Small gear wanted for a pool pump's motor, 50,000 a year, one for each cleaner.

It sits on a plain round steel shaft of 3.175 mm that ends 13 mm above the motor's face. A pilot boss on the motor takes up the first 4.5 mm. The gear it drives is acetal: 72 teeth, module 0.6, pressure angle 20°, lying from 6.5 to 12.5 mm above the motor's face, on a centre 27 mm away.

The motor runs at 4,900 rpm with 0.022 N m, for 90 minutes at a time. If the pump jams, allow for 0.076 N m until the fuse blows. The space is sealed and dry, and there is no flat or key on the shaft.

A centre distance of 27 mm with 72 teeth of module 0.6 leaves 18 teeth, a ratio of 4. Eighteen is just above the 17 at which 20° teeth begin to be undercut, so the roots keep their full thickness.

The pinion runs four times as often through mesh as the acetal gear and must grip a bare shaft, so it is steel. A 3.15 mm bore would be too tight for the 3.175 mm shaft: 0.025 mm of interference means about 660 MPa of hoop stress at the bore, even with 3.1 mm of metal between bore and tooth root, and common sintered steel breaks at some 400 to 500 MPa. So the bore is 3.165 mm. Its 0.010 mm of interference gives about 260 MPa and, at a friction of 0.1, holds some 2.4 N m against the jam's 0.076.

Tooth force is 0.022 / 0.0054 = 4 N running and 14 N in a jam, which is little for steel. At 7.2 mm the pinion is wider than its mate and overlaps it at both ends, so small errors in pressing depth don't matter. The profile is the same all along, so it can be pressed from powder and sintered with no tooth cutting; only the bore is sized afterwards.

The model, in FreeCAD:

```python
"""Pinion. Its lower face is z = 0 and lies 5.8 mm above the motor's face."""

import math
import FreeCAD as App
import Part
from FreeCAD import Vector

MODULE = 0.6
PINION_TEETH = 18
BACKLASH = 0.2
PINION_H = 7.2
PINION_BORE = 3.165  # a press fit, 0.010 under the shaft; a tighter one could crack the sintered steel


def tan(angle):
    return math.tan(math.radians(angle))


def polar(radius, angle):
    return Vector(radius * math.cos(math.radians(angle)), radius * math.sin(math.radians(angle)), 0)


def spur(teeth):
    """Involute teeth of 20 degrees, the first centred on +x."""
    pitch = MODULE * teeth / 2
    base, tip, root = pitch * math.cos(math.radians(20)), pitch + MODULE, pitch - 1.25 * MODULE

    def half(r):
        pressure = math.acos(base / max(r, base))
        return math.degrees((math.pi * MODULE - BACKLASH) / 4 / pitch + tan(20) - math.radians(20) - math.tan(pressure) + pressure)

    edges = []
    for k in range(teeth):
        at = 360 * k / teeth
        following = 360 * (k + 1) / teeth
        edges += [
            Part.Arc(polar(root, at - half(root)), polar(pitch, at - half(pitch)), polar(tip, at - half(tip))).toShape(),
            Part.LineSegment(polar(tip, at - half(tip)), polar(tip, at + half(tip))).toShape(),
            Part.Arc(polar(tip, at + half(tip)), polar(pitch, at + half(pitch)), polar(root, at + half(root))).toShape(),
            Part.LineSegment(polar(root, at + half(root)), polar(root, following - half(root))).toShape(),
        ]
    return Part.Face(Part.Wire(edges))


pinion = spur(PINION_TEETH).extrude(Vector(0, 0, PINION_H))
pinion = pinion.cut(Part.makeCylinder(PINION_BORE / 2, PINION_H))

result = pinion
Part.show(result)
```
